Bolted to a drive's output, this crank moves a running robot's knee through a rod; 600 are needed a year. Measured from the output face at z = 0, the output has a 65 mm pilot rim, six M5 threads on 46 mm starting on the x axis, and a 6 mm dowel at (0, 23) that stands 4 mm proud. The rod, 10 mm thick and 11 mm wide near the axis, is centred at z = 14 on a 12 mm pin at (0, -40), and at full bend passes the axis at 15.3 mm, on one side in the left leg and on the other in the right; beyond it a loose cheek seats at z = 19.5, held by the two M5 screws at (±11.5, 19.9), and a 14 mm journal on the axis runs in a fixed bush from z = 25. Peak torque is 120 N m and the rod's pull reaches 7.8 kN.

On the output alone, 7.8 kN would tilt the drive's bearing, whose middle lies 8.5 mm behind the output face, with 7.8 × 22.5 = 176 N m. So the crank carries a journal to the far bush, and a bridge that ties it to the loose cheek.

The bridge has to let the rod by. At full bend the rod's edge is 15.3 - 5.5 = 9.8 mm from the axis, so the bridge has a radius of 8.3 mm there and clears it by 1.5 mm. It is symmetrical, so one crank fits both legs.

The arm is 8.5 mm thick above the output face, which leaves 0.5 mm to the rod. Four M5 heads sink 5 mm into it, and the other two screws run through the bridge. At 6 kN each and a friction of 0.2, six screws hold 6 × 6 × 0.2 × 23 = 166 N m before the dowel works.

Pin and journal are pressed into holes 0.06 mm under size. It is milled from 7075-T6.

The model, in OpenSCAD:

```openscad
// Knee crank.

$fn = 192;
eps = 0.01;

CLEAR = 5.5;  // M5
SINK = 10;
LEAD = 0.5;  // lead-in chamfer
PILOT = 1.5;  // depth of the recess that centres a link on its drive
PIVOT_SEAT_UNDER = 0.06;

// Large drive
bearing = 60;
out = [46, 6, 5];  // bolt circle, count, thread
dowel = 6;
dowel_depth = 4.5;
COLLAR = 5;  // the clamp ring on the output is this much larger than the carrier

KNEE_OUT = 14;
KNEE_CRANK = 40;
SIDE_GAP = 0.5;

// Knee rod: diameter and length of pin and journal, radii of the bridge
rod_t = 10;
rod_eye = 12;
rod_pin = [12, 24];
rod_journal = [14, 28];
rod_bridge = [8.3, 5];
rod_cheek = 5;
rod_bush = 5;

// Heights over the drive's output: the face for the second cheek, and the inner ends of crank pin and journal.
web = KNEE_OUT - rod_t / 2 - SIDE_GAP;
face = web + rod_t + 2 * SIDE_GAP;
pin = face + rod_cheek - 0.5 - rod_pin[1];
journal = face + rod_cheek + SIDE_GAP + rod_bush - 0.3 - rod_journal[1];

function circle_of(d, count, start = 0) =
    [for (k = [0 : count - 1]) d / 2 * [cos(start + 360 * k / count), sin(start + 360 * k / count)]];

output_holes = circle_of(out[0], out[1]);

// The two output screws that pass through both cheeks of a crank.
tie_holes = [for (p = output_holes) if (p[1] > 1) p];
web_holes = [for (p = output_holes) if (p[1] <= 1) p];

// Holes that are drilled downward from the height z.
module drill(points, z, d, depth) {
    for (p = points)
        translate([p[0], p[1], z - depth])
            cylinder(d = d, h = depth + eps);
}

module counterbore(points, z, sink, depth) {
    drill(points, z, SINK, sink);
    drill(points, z, CLEAR, depth);
}

// A recess that is cut upward from the height z, with its lead-in.
module seat(z, d, depth) {
    translate([0, 0, z - eps]) {
        cylinder(d = d, h = depth + eps);
        cylinder(r1 = d / 2 + LEAD + eps, r2 = d / 2 - 0.2, h = LEAD + 0.2 + eps);
    }
}

// The pilot, dowel hole and screw holes by which a link sits on the output of the drive.
module output_seat() {
    seat(-PILOT, bearing + COLLAR, PILOT);
    translate([0, out[0] / 2, -eps])
        cylinder(d = dowel, h = dowel_depth + eps);
    counterbore(web_holes, web, out[2], web + eps);
}

module web_outline() {
    hull() {
        circle(r = (bearing + COLLAR) / 2 + 2);
        translate([0, -KNEE_CRANK]) circle(r = rod_eye);
    }
}

module bridge_outline() {
    hull() {
        circle(r = rod_bridge[0]);
        for (p = tie_holes)
            translate(p) circle(r = rod_bridge[1]);
    }
}

module arm() {
    difference() {
        union() {
            translate([0, 0, -PILOT])
                linear_extrude(web + PILOT) web_outline();
            translate([0, 0, web - 1])
                linear_extrude(face - web + 1) bridge_outline();
        }
        output_seat();
        drill(tie_holes, face, CLEAR, face + eps);
        drill([[0, -KNEE_CRANK]], web, rod_pin[0] - PIVOT_SEAT_UNDER, web - pin);
        drill([[0, 0]], face, rod_journal[0] - PIVOT_SEAT_UNDER, face - journal);
    }
}

arm();
```
